Under the tail of a self-charging transport robot, this part takes 18 A from a dock. A sprung finger 10 mm wide rises against its lower face several times a day and may land up to 10 mm off centre in any direction. It lies against a flat plastic block, 110 mm across the robot and 70 mm along it, and must join electrically to two brass sleeves in that block, 6 mm in outside diameter and 40 mm apart along the robot, with room for an M4 screw through each. Its twin sits 58 mm away, centre to centre, and the two must never be bridged by one finger. Indoor air, 5 to 40 C; 1,600 a year.

The finger can touch anywhere within 15 mm of the centre, so the plate must be flat and clear over that area. I make it 62 × 36 mm, which leaves 3 mm beyond the finger at each side and a 22 mm gap to the twin, more than twice a finger's width.

The M4 screws are countersunk so that nothing stands proud. Their heads are about 9 mm across, which leaves 31 mm of plain face between them for the 30 mm that the finger can reach. A countersink for M4 goes 2.2 mm deep, so 3 mm sheet still leaves a short straight hole behind it.

Copper carries 18 A with ease: 36 × 3 mm is 108 mm², or 0.17 A/mm². It is laser-cut with 6 mm corners, deburred, and nickel-plated because bare copper would tarnish where the finger touches.

The model, in build123d:

```python
"""Charge contact."""

import math
from typing import NamedTuple
from build123d import *

SLEEVE_L = 10
CONTACT = (62, 36, 3)
PITCH = {3: 0.5, 4: 0.7, 5: 0.8, 6: 1, 8: 1.25}
CLEARANCE = {2.9: 3.4, 3: 3.4, 4: 4.5, 5: 5.5, 6: 6.6, 8: 9}
DOWN = (0, 0, -1)
ON_END = (Align.CENTER, Align.CENTER, Align.MIN)


class Screws(NamedTuple):
    """A set of like screws; grip: from the face that their heads lie flush with to the far end of the sleeves."""
    standard: str
    size: float
    length: float
    grip: float
    places: list

    @property
    def depth(self):
        return math.ceil(self.length - self.grip + 2 * PITCH[self.size])

    def first(self, count):
        return self._replace(places=self.places[:count])

    def at(self, frames):
        return self._replace(places=[frame * place for frame in frames for place in self.places])

    def within(self, frame):
        return self.at([frame.inverse()])


def facing(way, points):
    return [Location(Plane(point, z_dir=way)) for point in points]


CONTACT_SCREWS = Screws("ISO10642", 4, 20, CONTACT[2] + SLEEVE_L, facing(DOWN, [(x, 0, 0) for x in (-20, 20)]))


def bore(places, d, top, bottom):
    """Round holes from top to bottom, measured along each place's z."""
    with Locations(*[place * Pos(0, 0, min(top, bottom)) for place in places]):
        Cylinder(d / 2, abs(top - bottom), align=ON_END, mode=Mode.SUBTRACT)


def clear(*sets):
    for screws in sets:
        bore(screws.places, CLEARANCE[screws.size], 0.5, -screws.grip - 0.5)
        if screws.standard == "ISO10642":
            head = 1.12 * screws.size
            with Locations(*[place * Pos(0, 0, 0.5 - head) for place in screws.places]):
                Cone(0.5, head + 0.5, head, align=ON_END, mode=Mode.SUBTRACT)


with BuildPart() as contact:
    with BuildSketch():
        RectangleRounded(*CONTACT[:2], 6)
    extrude(amount=CONTACT[2])
    clear(CONTACT_SCREWS)

result = contact.part
```
